- The span between shoulder and elbow of a six-axis arm; the two axes are 612.7 mm apart and parallel.
- Datum: the shoulder axis. An aluminium end flange meets the span 124 mm from it, another 526.7 mm from it. Each has a plug that goes 25 mm inside, and both are turned to suit the span's section.
- The joint housings next to the flanges are 150 and 116 mm across; the span should not stand out beyond the smaller.
- Inside runs a 5 mm cable with 8 x 5 mm plugs.
- Bending: up to 330 N m at the shoulder's peak torque.
- Every gram counts, as the shoulder carries it. The span's bending may tilt the elbow by 0.002 rad at most.
- 60 a year; painted arm, workshop air.

Stiffness for little mass means a wide, thin tube. Drawn 6061-T6, 110 mm across with a 3 mm wall, stays inside the 116 mm housing and has I = 1.44 million mm⁴. With the full 330 N m along all of its 402.7 mm, which is more than it really sees, it bends by 330,000 x 402.7 / (69,000 x 1.44 million) = 0.0013 rad. An 88.9 mm tube of the same wall has about half the I and would go over the 0.002 allowed. Stress is 13 MPa.

It weighs 1.1 kg. The 104 mm bore leaves the cable all the room it needs.

The tube is only sawn to length, square at both ends, and painted. The flanges are bonded in, so there are no holes and no weld to soften the T6 temper. Threads and locating faces are left to the flanges, where they can be turned.

CAD program (CadQuery, mm):

```python
"""Upper arm tube. z = 0 is its end at the shoulder, 124 mm from the shoulder axis; z runs toward the elbow."""

import cadquery as cq

UPPER_ARM = 612.7
SLIDE_GAP = 1

# lip + retainer + gap + rim
LARGE_BRANCH_X = 80
LARGE_BAND = 3 + 3 + SLIDE_GAP + 11
MEDIUM_BRANCH_X = 63
MEDIUM_BAND = 3 + 2.5 + SLIDE_GAP + 8.5

UPPER_TUBE = 110
TUBE_WALL = 3
FOOT_FLARE = 26
HEAD_FLARE = 8
UPPER_TUBE_FROM = LARGE_BRANCH_X + LARGE_BAND + FOOT_FLARE
UPPER_TUBE_LENGTH = UPPER_ARM - UPPER_TUBE_FROM - MEDIUM_BRANCH_X - MEDIUM_BAND - HEAD_FLARE

d = UPPER_TUBE
length = UPPER_TUBE_LENGTH

result = cq.Workplane("XY").circle(d / 2).circle(d / 2 - TUBE_WALL).extrude(length)
```
